- Carries six magnets on a servo motor's shaft and closes their magnetic circuit. Two of these sit end to end under a stator 50 long.
- Angles count from the shaft's key. The poles of the two must stand 10° apart to cancel cogging, with one part number.
- Shaft seat: 14.03 ground. Key: 5 wide, top 9 from the axis, fitted first.
- Magnets: flat-backed, 12.5 wide, 24.7 long, 2.7 thick in the middle, outer faces on a 30.8 circle.
- Peak torque 3 N m for the pair, at up to 6000 rpm.
- 6000 a year.

Six flats, a keyway and a bore, all parallel to the axis, 6000 times a year: that is a pressing. Soft magnetic iron powder is pressed with its seats and keyway and sintered, and only the bore is reamed, to H6.

The seats lie 5° off the keyway. Turning the second core end for end puts its seats 5° off the other way, so one tool gives the 10° step.

Each seat is 12.6 mm wide, 12.7 mm from the axis, so magnets drop in with 0.1 mm of play. Ribs about 1.8 mm thick at the foot stand between them and take the side force. They reach a 29.4 mm circle, below the magnets' faces.

The press fit drives. Even 0.01 mm of it carries some 28 N m before the keyway's loss. The keyway is 5.1 mm wide with 0.4 mm corner radii, so the key sets the angle without wedging the brittle core open.

CAD program (OpenSCAD, mm):

```openscad
// Rotor core. Six shallow seats; the ribs between them keep the magnets in place.

$fn = 96;

LEAD = 0.5;  // lead-in chamfer
SLOTS = 18;
POLES = 6;
SLOT_PITCH = 360 / SLOTS;
MAGNET_W = 12.5;
MAGNET_PLAY = 0.1;
CORE_D = 29.4;
CORE_AF = 25.4;
CORE_L = 25;
CORE_BORE = 14;
SKEW = SLOT_PITCH / 2;  // against cogging: the seats lie half of it off the keyway, and the second core is turned end for end
ROTOR_KEY = [5, 56];
KEYWAY_PLAY = 0.1;  // the key clocks the sintered cores without wedging them open; their press fit drives
KEYWAY_FILLET = 0.4;
ROTOR_KEYWAY = [ROTOR_KEY[0] + KEYWAY_PLAY, 9.3];
eps = 0.01;


// Revolves a closed outline of [diameter, z] about z.
module turned(outline) {
    rotate_extrude()
        polygon([for (p = outline) [p[0] / 2, p[1]]]);
}

// A ring from z on, with chamfers at its bore (lead).
module ring(bore, outside, z, length, lead) {
    end = z + length;
    turned([[bore, z + lead], [bore + 2 * lead, z], [outside, z],
            [outside, end], [bore + 2 * lead, end], [bore, end - lead]]);
}

// A keyway toward +x, with rounded corners.
module hub_keyway(width, reach, z, length, fillet) {
    translate([0, 0, z - eps])
        linear_extrude(length + 2 * eps)
            offset(r = fillet) offset(delta = -fillet)
                translate([0, -width / 2])
                    square([reach, width]);
}


difference() {
    ring(CORE_BORE, CORE_D, 0, CORE_L, lead = LEAD);

    for (i = [0 : POLES - 1])
        rotate([0, 0, SKEW / 2 + i * 360 / POLES])
            translate([CORE_AF / 2, -(MAGNET_W + MAGNET_PLAY) / 2, -eps])
                cube([CORE_D - CORE_AF, MAGNET_W + MAGNET_PLAY, CORE_L + 2 * eps]);

    hub_keyway(ROTOR_KEYWAY[0], ROTOR_KEYWAY[1], 0, CORE_L, KEYWAY_FILLET);
}
```
